A carriage slides on two parallel rods. The first guides it; this piece on the second must only keep it from turning, even where the rods are not quite parallel.
- Rod: hardened steel, 8 h6, running dry.
- Seat in the carriage: a blind cross bore, 12 H7 and 16.5 deep, at right angles to the rod. The rod's axis crosses it 8 from the mouth, through clearance holes of 9.
- The rods' pitch may be off by 0.5 either way, and their direction by a little.
- Nothing may stand out of the bore's mouth.
- Load: a force of 38 N midway between the rods, so 19 N here.
- Speed up to 50 mm/s, in short moves.
- Needed: 2,400 a year.

A fixed second bush would bind as soon as the rods' pitch is off. The piece is therefore a plain cylinder that can slide and swivel in the cross bore, with the rod passing through it.

Acetal runs dry on ground steel, and the load is small: 19 N on about 8 x 12 mm is 0.2 MPa. It is turned from rod to 11.96, which gives 0.04 of play in the bore. The 8.03 hole for the rod is reamed across its middle in a jig.

It is 14 long. Centred on the rod, it lies 1 mm inside the mouth and 1.5 from the bore's floor, so 0.5 of float either way touches neither. At the rod it keeps 2 mm of wall on each side. Chamfers of 0.4 help it into the bore. Once the rod is in, the shoe is captive and needs no fastener.

CAD program (OpenSCAD, mm):

```openscad
// Guide shoe.

$fn = 96;

ROD_D = 8;
// here the shoe's play in the cross bore, and the rod's play in the shoe
ROD_PLAY = 0.04;
BUSH_OVER = 0.03;
SHOE_D = 12;
SHOE_L = 14;

r = (SHOE_D - ROD_PLAY) / 2;

module shoe() {
    difference() {
        rotate_extrude()
            polygon([
                [0, 0], [r - 0.4, 0], [r, 0.4],
                [r, SHOE_L - 0.4], [r - 0.4, SHOE_L], [0, SHOE_L]
            ]);
        translate([0, 0, SHOE_L / 2])
            rotate([90, 0, 0])
                cylinder(h = 2 * SHOE_D, d = ROD_D + BUSH_OVER, center = true);
    }
}

shoe();
```
